A drone's motor plate rests on its arm tube over two of these saddles, 19 mm apart. A lower clamp half closes each one round the tube. Datum: the tube's axis, at the saddle's middle.

- Tube: 25 mm outside, 0.8 mm wall. It must not turn. It has a 3.1 mm hole on top at one saddle.
- Motor plate: underside 15 mm above the axis, 3 mm thick. Countersunk holes take M3 × 8 screws 15.5 mm to each side and, at that one saddle, in the middle.
- Lower half: its M3 bolts come up 15.5 mm to each side and end 7 mm above the axis.
- The pod is 40.6 mm wide inside. Beside the saddles its walls end 11 mm below the axis, so only the lower half, which is as wide as the saddle, reaches down between them.
- Thrust is 38 N, 19.5 mm beyond the nearer saddle, which is therefore pulled up with 38 × 38.5 / 19 = 77 N.
- 480 a year.

The pull of 77 N is only about 39 N for each bolt, so a slim piece of flat 6061-T6 bar will do: 39 mm wide and 8 mm thick. All of its outline lies in one plane and is milled in one pass round.

The half-round seat has the tube's radius. The lower faces end 0.5 mm above the axis, so that two halves stand 1 mm apart and the bolts really squeeze the tube.

One threaded M3 hole on each side goes right through and serves twice. The bolt fills 6.5 mm from below and the plate's screw 5 mm from above, with 3 mm between their tips.

The crown over the tube is 2.5 mm thick and has a thread in the middle. The screw there ends 10 mm above the axis, past the tube's wall, and keys it. Both saddles get this hole, so there is one part to stock.

CAD program (CadQuery, mm):

```python
"""Clamp saddle. The tube's axis is z, and y points up to the motor plate."""

import cadquery as cq

SIDES = (-1, 1)
TUBE_D = 25
CLAMP_T = 8
CLAMP_W = 39
CLAMP_H = 15
CLAMP_BOLT = 15.5


def clamp_half(hole):
    """The two stand 1 mm apart on the tube, so that the bolts squeeze it."""
    tube = cq.Workplane("XY").circle(TUBE_D / 2).extrude(CLAMP_T, both=True)
    bolts = (
        cq.Workplane("XZ")
        .pushPoints([(s * CLAMP_BOLT, 0) for s in SIDES])
        .circle(hole / 2)
        .extrude(-CLAMP_H)
    )
    return (
        cq.Workplane("XY")
        .box(CLAMP_W, CLAMP_H - 0.5, CLAMP_T, centered=(True, False, True))
        .translate((0, 0.5, 0))
        .cut(tube)
        .cut(bolts)
    )


def make_clamp_saddle():
    key_screw = cq.Workplane("XZ").circle(3 / 2).extrude(-CLAMP_H)
    return clamp_half(3).cut(key_screw)


result = make_clamp_saddle()
```
